- Keeps the battery of a small toy quadcopter from rattling. The cell slides in below a circuit board and has free height above it.
- Datum: centre of the aircraft on the table; y points forward.
- Board: flat underside at z 18.8 mm, free of parts here. It carries the gyro, so the push on it must stay soft.
- Cell: 17 mm wide and 6.7 g with its plug. Its top is at z 13.5 mm when new and about 14.2 mm when swollen with age.
- The cell enters from behind, moving toward +y, and is changed by hand after every flight. It must not catch on the pad or drag it off.
- Room: x ±8 mm, y −13.6 to +11 mm.
- Dry, indoors, with hard landings. 200,000 a year.

The gap between board and cell is 5.3 mm when the cell is new and 4.6 mm when it has swollen. A soft spring has to cover both, so I use a closed-cell foam block, stuck under the board.

At 7.1 mm free height it is squeezed by 25% over a new cell and by 35% over a swollen one. So it stays in contact in both states; how much the foam sets with time needs a test.

A square block would meet the entering cell with its edge and be peeled off. The rear end is therefore only 4.1 mm high, which clears a new cell by 1.2 mm, and a ramp leads down to full height over 6 mm.

The pad is 13 mm long and 10 mm wide, well within the room. I cut it in side view from 10 mm strip on a steel-rule die, so the ramp and the 0.5 mm corner radii come with the outline in one stroke.

The model, in OpenSCAD:

```openscad
// Battery pad.

$fn = 96;

pad_l = 13;  // squeezed by 25%, and by 35% over a swollen cell
pad_w = 10;
pad_h = 7.1;
pad_corner_r = 0.5;
pad_ramp_l = 6;
pad_ramp_h = 3;

// The pad from the side, as it is cut: its top on the X axis, its ramp toward -X.
module pad_outline() {
    polygon([
        [-pad_l / 2, 0],
        [-pad_l / 2, pad_ramp_h - pad_h],
        [pad_ramp_l - pad_l / 2, -pad_h],
        [pad_l / 2, -pad_h],
        [pad_l / 2, 0]
    ]);
}

module pad() {
    linear_extrude(height = pad_w)
        offset(r = pad_corner_r)
            offset(delta = -pad_corner_r)
                pad_outline();
}

pad();
```
